A fruit bin of up to 400 kg stands on a turning steel table and must not creep when the table starts, stops or stands on a 10 % slope. Design the layer between them.

- Datum: the table's axis. The steel top is a disc of 840 mm with four tongues, each 160 mm wide. Three end at 599 mm, where they bend upward as stops; the fourth ends at 520 mm.
- The bin stands on wooden runners, which also rest on the tongues.
- Eight bolts on a 152.5 mm radius, the first at 22.5°, are tightened from above with a socket spanner through 32 mm holes in the top.
- Drive torque 155 N m rated, 240 N m at peak.
- To set the bin down, the table tips to the rear, where the short tongue is, until the bin lands at 29°. A strap holds the bin until then.
- Sun, rain, fruit juice and mud.
- The bin's standing height allows 3 mm for this layer.
- 40 a year.

Grip comes from rubber under wood. Even at a friction of 0.5, with the weight acting 350 mm from the axis, 3.9 kN resists turning with almost 700 N m, against 240 N m from the drive at its peak. The slope asks for only a tenth of the weight. Tipped to 29°, the bin would need a friction of tan 29° = 0.55, more than the 0.5 counted on, so there the strap must hold it, not the mat.

EPDM stands sun and water well. A 3 mm sheet uses the height allowed. I cut it by laser in one piece, tongues included, because the runners rest there too and loose strips would peel at their ends. For 40 a year a cutting die isn't worth having.

The outline stays 3 mm inside the steel all round: an 834 mm disc with tongues 154 mm wide. The three long ones end at 596 mm, short of where the stops begin to bend, so the mat lies flat. It is glued to the steel, or it would slide there instead of under the bin. The fourth ends at 517 mm with 30 mm corners. Eight 32 mm holes let the spanner through, so the table comes off without lifting the mat.

CAD program (CadQuery, mm):

```python
"""Table mat. The bin stays on it when the table starts and stops."""

import cadquery as cq

TABLE_D = 840
MAT_T = 3
BIN = 1200
BIN_PLAY = 5
TONGUE_W = 160
TONGUE_R = 520
RING_INNER_R = 152.5
RING_BOLTS = 8

BIN_STOP_R = BIN / 2 + BIN_PLAY - 6


def table_sheet(inset, thick):
    """A disc with a tongue under each side of the bin; the short one points to the rear."""
    half, reach = TONGUE_W / 2 - inset, BIN_STOP_R - inset
    rear = TONGUE_R - inset
    long_tongues = (
        cq.Workplane("XY")
        .moveTo((rear - reach) / 2, 0)
        .rect(rear + reach, 2 * half)
        .extrude(thick)
        .edges("|Z and >X")
        .fillet(30)
    )
    cross_tongues = cq.Workplane("XY").rect(2 * half, 2 * reach).extrude(thick)
    return (
        cq.Workplane("XY")
        .circle(TABLE_D / 2 - inset)
        .extrude(thick)
        .union(long_tongues)
        .union(cross_tongues)
        .faces(">Z")
        .workplane(origin=(0, 0, 0))
        .polarArray(RING_INNER_R, 22.5, 360, RING_BOLTS)
        .hole(32)  # for the socket spanner
    )


mat = table_sheet(3, MAT_T)

result = mat
```
